- One of two side plates of the arm that pushes a load roller down from a pallet truck's fork.
- Datum: the arm's pivot, 44 above the floor when lowered; x toward the fork tip, z up.
- Pivot tube: Ø30, joined rigidly to both plates.
- Roller axle: Ø20 at (149.8, −7). Roller: Ø74, between the plates.
- Push rod pin: Ø16 at (−8.2, 33), pushed toward +x.
- Worst load per plate: 3.6 kN up at the axle, 16 kN at the rod pin.
- The arm swings 49° downward.
- Room: the pallet rests 49 above the pivot, on the fork's top. This is 5 thick and has a window over the arm, 128 wide, into which the arm may rise. The fork's lower edge is 19 below the pivot.
- Leaving a pallet, the arm travels toward −x. It must help the roller on to a bottom board up to 22 thick, with the fork empty.
- Dry, gritty floors. 800 a year.

One flat plate can be lever and ramp at once. It is 10 mm S355, laser cut and tumbled; the pin holes are reamed after welding to the tube, so that both plates line up.

The lower edge starts level with the fork's, 25 above the floor, and slopes at about 9° to a rounded heel 6 above it. A 22 board slides under the pivot, meets the slope and raises the arm by 16. The roller then has only a 6 mm step left.

The eye round the rod pin has a radius of 14. As the arm swings, this eye passes over the pivot and reaches 34 + 14 = 48, just 1 under the pallet. The rod pushes into solid plate, with 16,000/(16 × 10) = 100 MPa on the hole.

The thinnest place is the 3.8 rim under the tube. Even if the weld carried nothing, bending there is about 235 MPa.

CAD program (CadQuery, mm):

```python
"""Arm cheek. The origin is the arm's pivot, at the middle of the plate's thickness; x points toward the fork tip, and y, not z, points up."""

import math
import cadquery as cq

FORK_TOP = 93
FORK_H = 68
CHEEK_T = 10
LINK_PIN = 16
MAIN_PIN = 20
ARM_AT, ARM_LONG, ARM_SHORT, ARM_SHORT_LEAN, ARM_TUBE, ARM_LUG_R = (815, 44), 150, 34, 14, (30, 156), 14
SKID = (24, 6, 10)  # the end of the arm's exit ramp: before the axle, above the floor, radius
ROLLER_D = 74


def polar(r, angle, centre=(0, 0)):
    return centre[0] + r * math.cos(math.radians(angle)), centre[1] + r * math.sin(math.radians(angle))


def minus(a, b):
    return a[0] - b[0], a[1] - b[1]


def heading(a, b):
    return math.degrees(math.atan2(b[1] - a[1], b[0] - a[0]))


ARM_LUG, ROLLER_AT = polar(ARM_SHORT, 90 + ARM_SHORT_LEAN, ARM_AT), polar(ARM_LONG, math.degrees(math.asin((ROLLER_D / 2 - ARM_AT[1]) / ARM_LONG)), ARM_AT)


def lever(*eyes):
    """The outline round some eyes, each as x, y and radius, given anticlockwise."""
    outs = [
        heading(a, b) - math.degrees(math.acos((a[2] - b[2]) / math.dist(a[:2], b[:2])))
        for a, b in zip(eyes, [*eyes[1:], eyes[0]])
    ]
    outline = cq.Workplane("XY").moveTo(*polar(eyes[0][2], outs[-1], eyes[0]))
    for i, eye in enumerate(eyes):
        start, end, r = outs[i - 1], outs[i], eye[2]
        if i > 0:
            outline = outline.lineTo(*polar(r, start, eye))
        middle = start + (end - start) % 360 / 2
        outline = outline.threePointArc(polar(r, middle, eye), polar(r, end, eye))
    return outline.close()


# Its lower edge is the exit ramp: it starts level with the fork's, and lifts the roller on to a pallet's bottom board at 9 degrees. 220 N draw the empty forks out; the drive wheel grips 590.
lug, axle, r = minus(ARM_LUG, ARM_AT), minus(ROLLER_AT, ARM_AT), ARM_AT[1] - FORK_TOP + FORK_H
before, above, skid = SKID
cheek = (
    lever((0, 0, r), (axle[0] - before, above + skid - ARM_AT[1], skid), (*axle, r), (*lug, ARM_LUG_R))
    .extrude(CHEEK_T / 2, both=True)
    .faces(">Z")
    .workplane(origin=(0, 0, 0))
    .pushPoints([(0, 0)])
    .hole(ARM_TUBE[0] + 0.4)
    .pushPoints([axle])
    .hole(MAIN_PIN)
    .pushPoints([lug])
    .hole(LINK_PIN)
)

result = cheek
```
